Behind the front panel of a delivery vehicle, one bracket holds two headlamps and a loudspeaker. It stands on a sheet-metal deck, screwed down by four M4 screws at 130 and 330 mm each side of the centreline. The lamps' mounting faces lie in a plane 24 mm ahead of those screws. Their centres are 82 mm above the deck and 256 mm each side. Each lamp has an 88 mm body reaching 42 mm back, and three M4 screws on a 120 mm circle, one of them straight above its centre. The speaker, centred 55 mm to the left at lamp height, has M4 screws 100 mm each side of its middle and a plug behind it. Together they weigh 1 kg. Body tubes leave 728 mm of width. The beams mustn't shake on brick paving. Yearly need: 200.

All three units face the same way in one plane, so a single folded sheet can carry them and keep both lamps aligned. I use 2 mm 5052, laser cut and bent twice, 700 mm long.

The bottom flange, 37 mm deep, stands on the deck and takes the four screws. The face rises to 168 mm. With 1 kg on it strength is no issue. The top edge is folded back 19 mm, which keeps it straight from end to end.

The fold alone wouldn't keep the lamps from nodding on brick paving, because the whole face can lean about its bottom bend. Even on a rigid deck, 1 N at lamp height would move it 0.013 mm. With the sheet's own share, 1.8 kg swings there, at about 33 Hz, and 200 mm bricks at 25 km/h knock at 35 Hz. So a stay at each end ties the top fold to the deck. The stays are pieces of their own: 20 x 2 mm strips of the same sheet, 330 mm long, bent flat at both ends, with an M4 screw at top and foot. The foot has a 10 mm slot, so that its screw doesn't pull the face out of upright.

The feet stand 244 mm behind the bar's screws and 340 mm each side of the centreline, beside the screws that hold the deck to the body tubes. Nearer the bar, the stays would be steeper and the deck would sag under them. The deck's designer is asked for an M4 clinch nut at each foot. The stays alone let 1 N move the lamps 0.008 mm: 0.005 as the top edge bows between them, and 0.003 as the deck gives under their feet, taken at 0.05 mm per newton. That makes 42 Hz; with the bend's own stiffness it is 0.005 mm and 53 Hz. The stays go on after the bar is screwed down, because they cover its outer screws.

The lamp bodies pass through 90 mm holes, 1 mm clear all round, and a 24 mm hole takes the speaker's plug. Two millimetres hold too little thread for M4, so the lamp and speaker screws and the stays' upper ones get 5.4 mm holes for clinch nuts. Three windows with 15 mm corners take weight out of the face between the lamps. It is powder coated black.

The model, in CadQuery:

```python
"""Lamp bar, placed as in the vehicle: x runs left from the centreline, y rearward from the front axle, z up from the road. The deck's top is at z = 537."""

import math
import cadquery as cq

LAMP_X = 256
LAMP_Z = 619
VOICE_X = [-16.5 + 28.6 * i for i in range(6)]
DECK_Z = 537
LAMP_BAR_Y, LAMP_BAR_T, LAMP_PCD, LAMP_BAR_SCREWS = -268, 2, 120, [(x, -244) for x in (-330, -130, 130, 330)]
LAMP_BAR_WINDOWS = [(-180, -65, -64, 66), (-40, 170, 30, 66), (-40, 170, -64, -30)]  # x from and to; height over the lamps from and to
SPEAKER_X = (VOICE_X[0] + VOICE_X[-1]) / 2
SPEAKER_SCREWS = [(SPEAKER_X + dx, LAMP_Z) for dx in (-100, 100)]
CLEARANCE = {3: 3.4, 4: 4.5, 5: 5.5, 6: 6.6, 8: 9, 10: 11, 4.8: 5.5}
CLINCH_HOLE = {3: 4.2, 4: 5.4, 6: 8.7, 8: 10.5}
SIDES = (1, -1)


def polar(radius, degrees, centre=(0, 0)):
    return centre[0] + radius * math.cos(math.radians(degrees)), centre[1] + radius * math.sin(math.radians(degrees))


def ring_of(count, diameter, first=0):
    return [polar(diameter / 2, first + 360 * i / count) for i in range(count)]


def front(y):
    """The plane at y whose sketches are drawn in x and z; depths run toward the front."""
    return cq.Workplane("XZ", origin=(0, y, 0))


def level(z):
    return cq.Workplane("XY", origin=(0, 0, z))


LAMP_SCREWS = [(s * LAMP_X + u, LAMP_Z + v) for s in SIDES for u, v in ring_of(3, LAMP_PCD, 90)]
STAY_SCREWS = [(s * 340, LAMP_BAR_Y + 11) for s in SIDES]  # in the top fold; the stays' feet are screwed to the deck at y = 0

y = LAMP_BAR_Y + LAMP_BAR_T / 2
inside = LAMP_BAR_Y + LAMP_BAR_T
top = LAMP_Z + 86

# The bent sheet: square corners first, then the inner and outer bend radii
bar = (
    cq.Workplane("YZ", origin=(-350, 0, 0))
    .polyline([
        (y + 36, DECK_Z),
        (LAMP_BAR_Y, DECK_Z),
        (LAMP_BAR_Y, top),
        (y + 18, top),
        (y + 18, top - LAMP_BAR_T),
        (inside, top - LAMP_BAR_T),
        (inside, DECK_Z + LAMP_BAR_T),
        (y + 36, DECK_Z + LAMP_BAR_T),
    ])
    .close()
    .extrude(700)
)
bar = bar.edges("|X").edges(">>Y[1]").fillet(2)
bar = bar.edges("|X").edges("<Y").fillet(2 + LAMP_BAR_T)

bar = bar.cut(front(y + 5).pushPoints([(s * LAMP_X, LAMP_Z) for s in SIDES]).circle(90 / 2).extrude(10))
bar = bar.cut(front(y + 5).pushPoints([(SPEAKER_X, LAMP_Z)]).circle(24 / 2).extrude(10))
for x0, x1, low, high in LAMP_BAR_WINDOWS:
    bar = bar.cut(
        front(y + 5)
        .center((x0 + x1) / 2, LAMP_Z + (low + high) / 2)
        .rect(x1 - x0, high - low)
        .extrude(10)
        .edges("|Y")
        .fillet(15)
    )
bar = bar.cut(front(y + 5).pushPoints(LAMP_SCREWS + SPEAKER_SCREWS).circle(CLINCH_HOLE[4] / 2).extrude(10))
bar = bar.cut(level(DECK_Z).pushPoints(LAMP_BAR_SCREWS).circle(CLEARANCE[4] / 2).extrude(5))
bar = bar.cut(level(LAMP_Z + 80).pushPoints(STAY_SCREWS).circle(CLINCH_HOLE[4] / 2).extrude(10))

result = bar
```
